Two 1.5 mm steel side plates carry the mechanism of a hand-operated 250 A breaker, and each needs two fixed round studs of one design: one on its outer face, on which the handle's yoke rocks through 31.5°, and one on its inner face, against which a toggle link comes to rest. The yoke's leg and the link are each 2 mm thick and run 0.2 mm from the plate; the yoke's open notch is 4.6 mm wide with a round bottom, the link's end stops 2.25 mm from the stud's axis, and at both places another moving part passes 0.2 mm from the plate's far face. Springs and a barred handle press the yoke onto each stud with up to 360 N, for 20,000 operations indoors at -5 to +40 °C; the plates may be pierced to suit, and 200,000 studs are needed a year.

One stud has to serve as a bearing and as a stop, and nothing may stand out behind the plate. I made it a shoulder rivet, cold headed in 23MnB4, which suits 200,000 a year and is soft enough to rivet.

The shoulder is 4.5 mm across, so it fits the 4.6 mm notch and meets the link 2.25 mm from its axis. It is 2.2 mm long: the 0.2 mm gap plus the full 2 mm of the yoke or link.

A 3 mm neck passes through the plate. The yoke's load acts 1.2 mm from the plate's face, so the neck sees 360 x 1.2 / 2.65 = 163 MPa in bending.

The far end fills a 90° countersink, 4.6 mm across and 0.8 mm deep. It finishes flush, because a raised rivet head would foul the part that passes at 0.2 mm. The other 0.7 mm of the plate's thickness stays straight around the neck.

CAD program (OpenSCAD, mm):

```openscad
// Yoke stud, drawn as riveted, with z = 0 on the plate's far face.
// It is headed with a straight 3 mm neck about 2 mm long; the 0.5 mm that stands out of the plate fills the countersink.

$fn = 96;

SIDE_T = 1.5;
TENON = 3;
STUD_D = 4.5;
STUD_L = 2.2;
STUD_SINK = 4.6;
STUD = [[TENON / 2, SIDE_T], [STUD_D / 2, SIDE_T], [STUD_D / 2, SIDE_T + STUD_L], [0, SIDE_T + STUD_L]];
profile = concat([[0, 0], [STUD_SINK / 2, 0], [TENON / 2, (STUD_SINK - TENON) / 2]], STUD);

rotate_extrude()
    polygon(profile);
```
